- Covers the opening through which a fitter reaches a cable clamp inside a robot's hollow lower arm.
- Opening: 43 x 96 mm, corners 8 mm. Its centre is the datum.
- Round it the cast aluminium arm has a seat of 64.6 x 116.6 mm, corners 3.3 mm, 4.04 mm below the arm's face. Wall behind the seat: 6.5 mm.
- A sponge gasket on the seat is squeezed to 1 mm, with 6 mm shim rings round the screws.
- Only screw heads may stand above the arm's face, since paint gathers on edges.
- Clean air inside at up to 500 Pa, solvent spray outside.
- Opened with a hand key at service. Volume: 150 a year.

The seat leaves 3.04 mm above the squeezed gasket, so a sheet of that gauge lies flush. I laser cut it from 5052, tumble its edges and paint it. It weighs little on a moving arm and needs no bending or milling.

The outline is 64 x 116 mm, with 0.3 mm of play round it in the seat.

Air pressure gives only about 4 N on the whole plate, so the gasket sets the screws. Four 3.4 mm holes at ±26.5 and ±44 mm take M3. The seat's side lands are 10.8 mm wide. A 6 mm shim ring there leaves 2 mm of gasket toward the opening and 2.5 mm outside, so sponge surrounds every screw. The longest span between screws is 88 mm, which this gauge has to bridge.

CAD program (FreeCAD, mm):

```python
"""Arm hatch."""

import FreeCAD as App
import Part
from FreeCAD import Vector

CLEAR = {3: 3.4, 4: 4.5, 5: 5.5, 6: 6.6, 8: 9, 12: 13.5}
THICK = 3.04


def level(z, points):
    return [Vector(x, y, z) for x, y in points]


HATCH_W = 64
HATCH_L = 116
HATCH_SCREWS = level(0, [(x, y) for x in (-26.5, 26.5) for y in (-44, 44)])


def panel(width, height, corner, thickness):
    box = Part.makeBox(width, height, thickness, Vector(-width / 2, -height / 2, 0))
    uprights = [e for e in box.Edges if abs(e.CenterOfMass.z - thickness / 2) < 1e-6]
    return box.makeFillet(corner, uprights)


thickness = THICK
screws = HATCH_SCREWS
screw = 3

plate = panel(HATCH_W, HATCH_L, 3, thickness)
holes = [Part.makeCylinder(CLEAR[screw] / 2, thickness, place) for place in screws]
plate = plate.cut(holes)

result = plate
Part.show(result)
```
